- Cross shaft in a robot's lift: it takes torque from one gear and passes it to a crank near each end.
- Measured from the shaft's middle: the gear's hub, 35 mm bore, lies from 33 to 98 mm on one side, with a 10 × 8 × 63 key.
- Crank hubs, 30 mm bore H7, lie from 150 to 192 mm on both sides, each with an 8 × 7 × 40 key. All three keys are in line.
- 6205 bearings lie from 197.8 to 212.8 mm on both sides.
- The gear brings in up to 463 N m. With an off-centre load one crank takes 390 N m of it, with up to 220 N m of bending at that crank's inner face.
- The shaft swings back and forth through 84°, so the cranks must not fret.
- 800 a year.

A swinging load works any loose keyed joint, so the cranks are pressed on as well as keyed. Their seats are 30.04 mm h6, which gives up to 0.040 mm of interference in an H7 bore. Only the inner 37 mm is that size. The outer 10.8 mm is 29.98 mm, where the crank slips on and finds its key before it grips.

The middle is 34.95 mm for the gear, and its ends are the shoulders that stop the cranks. The 25.01 mm journals have shoulders of their own for the bearings.

The weakest section is at a crank's inner face, where the keyway leaves a 26 mm core. There 390 N m of torque gives 113 MPa of shear and 220 N m of bending 127 MPa, about 235 MPa combined. Quenched and tempered 42CrMo4 yields at 650 MPa or more. Each lift loads the shaft and frees it again, so half of the shear alternates. The bending keeps its direction while the shaft swings through 84° under it, so up to sin 42°, or 0.67, of its stress alternates. Fatigue factors for a keyway go with the full 30 mm, where the shear is 74 MPa and the bending 83 MPa: 37 and 56 MPa of them alternate, 85 MPa combined. Taken 3 times for the keyway and the edge of the press fit, that is 255 MPa. A polished test bar of this steel, with 900 MPa of tensile strength, bears half of that, 450 MPa, without end; size, finish and the mean stress take about a third of it, which leaves some 300 MPa. The gear's key sees 2 × 463,000/(35 × 3 × 63) = 140 MPa. A crank's key sees more, 2 × 390,000/(30 × 3 × 40) = 217 MPa if the press fit carries nothing, so the keys too are of quenched and tempered 42CrMo4.

It is turned, the three keyways are milled, and the seats are ground.

The part in build123d (millimetres):

```python
"""Drive shaft."""

from build123d import *

KEYS = {19: (6, 6, 3.5, 2.8), 22: (6, 6, 3.5, 2.8), 25: (8, 7, 4, 3.3), 30: (8, 7, 4, 3.3), 35: (10, 8, 5, 3.3)}  # DIN 6885: width, height, depth in shaft and hub
SHAFT_D, SEAT_D, LIFT_BEARING = 35, 30, (25, 52, 15)  # 6205
CRANK_T = 19
LINK_T = 14
PLANE_GAP = 5
CRANK_HUB_L = 42
CRANK_KEY_L = 40
CRANK_FIT, CRANK_FIT_L = 0.04, 37  # the greatest interference, as of ISO 286 H7/r6, and its length; beyond it the seat is a slip fit, on which the crank finds its key before it is pressed
LUG_Y = 107
LINK_Y = LUG_Y + CRANK_T + PLANE_GAP
CRANK_Y = LINK_Y + LINK_T + PLANE_GAP
BLOCK_Y = 196
BLOCK_SEAT = 17
END_PLAY = 0.2  # at each outer ring, which slides in its block
SHAFT_END = BLOCK_Y + BLOCK_SEAT - END_PLAY
GEAR_Y = 68
GEAR_W = 30
GEAR_HUB_L = 35
GEAR_KEY_L = 63
SNUG = 0.01
CHAMFER = 0.5  # lead-in of every bore and spigot


def chamfered(profile):
    """Corners (radius, z, size) of a turned outline become two points, size away along each neighbour."""
    points = []
    for k, (r, z, *size) in enumerate(profile):
        if not size:
            points.append((r, z))
            continue
        for other in (profile[k - 1], profile[(k + 1) % len(profile)]):
            way = Vector(other[0] - r, other[1] - z).normalized() * size[0]
            points.append((r + way.X, z + way.Y))
    return points


def turn(profile, mode=Mode.ADD):
    """Revolves a turned outline about Z in the part that is being built."""
    with BuildSketch(Plane.XZ, mode=Mode.PRIVATE) as section:
        Polygon(*chamfered(profile), align=None)
    revolve(section.sketch, Axis.Z, mode=mode)


def slab(width, height, corner=0):
    """A rectangle about the origin; with the largest corner it is a slot or a circle."""
    with BuildSketch(mode=Mode.PRIVATE) as outline:
        if width == height == 2 * corner:
            Circle(corner)
        elif min(width, height) == 2 * corner:
            SlotOverall(max(width, height), 2 * corner, rotation=90 * (height > width))
        elif corner:
            RectangleRounded(width, height, corner)
        else:
            Rectangle(width, height)
    return outline.sketch.face()


def prism(face, plane, length, start=0.0):
    return Solid.extrude(plane.offset(start) * face, plane.z_dir * length)


LIFT_SEAT_END = SHAFT_END - LIFT_BEARING[2]  # the bearings stop on the shaft's own shoulders
SHAFT_R, PRESS_R, SLIP_R, JOURNAL_R = SHAFT_D / 2 - 0.025, (SEAT_D + CRANK_FIT) / 2, SEAT_D / 2 - 0.01, (LIFT_BEARING[0] + SNUG) / 2
PRESS_END = CRANK_Y + CRANK_FIT_L
SHAFT_HALF = [
    (SHAFT_R, CRANK_Y, CHAMFER), (PRESS_R, CRANK_Y), (PRESS_R, PRESS_END), (SLIP_R, PRESS_END), (SLIP_R, LIFT_SEAT_END, CHAMFER),
    (JOURNAL_R, LIFT_SEAT_END), (JOURNAL_R, SHAFT_END, 1), (0, SHAFT_END)]
SHAFT_PROFILE = [(r, -z, *more) for r, z, *more in SHAFT_HALF[::-1]] + SHAFT_HALF
GEAR_KEY_Y, CRANK_KEY_Y = GEAR_Y + (GEAR_W - GEAR_HUB_L) / 2, CRANK_Y + CRANK_HUB_L / 2
CRANK_KEYWAYS = [(SEAT_D, way * CRANK_KEY_Y, CRANK_KEY_L + KEYS[SEAT_D][0]) for way in (1, -1)]  # seat, middle, length
GEAR_KEYWAY = (SHAFT_D, GEAR_KEY_Y, GEAR_KEY_L + KEYS[SHAFT_D][0])
keyways = [*CRANK_KEYWAYS, GEAR_KEYWAY]

with BuildPart() as shaft:
    turn(SHAFT_PROFILE)
    for seat, middle, length in keyways:
        width, _, depth, _ = KEYS[seat]
        add(prism(Pos(0, middle) * slab(width, length, width / 2), Plane.YZ, 20, seat / 2 - depth), mode=Mode.SUBTRACT)

result = shaft.part
```
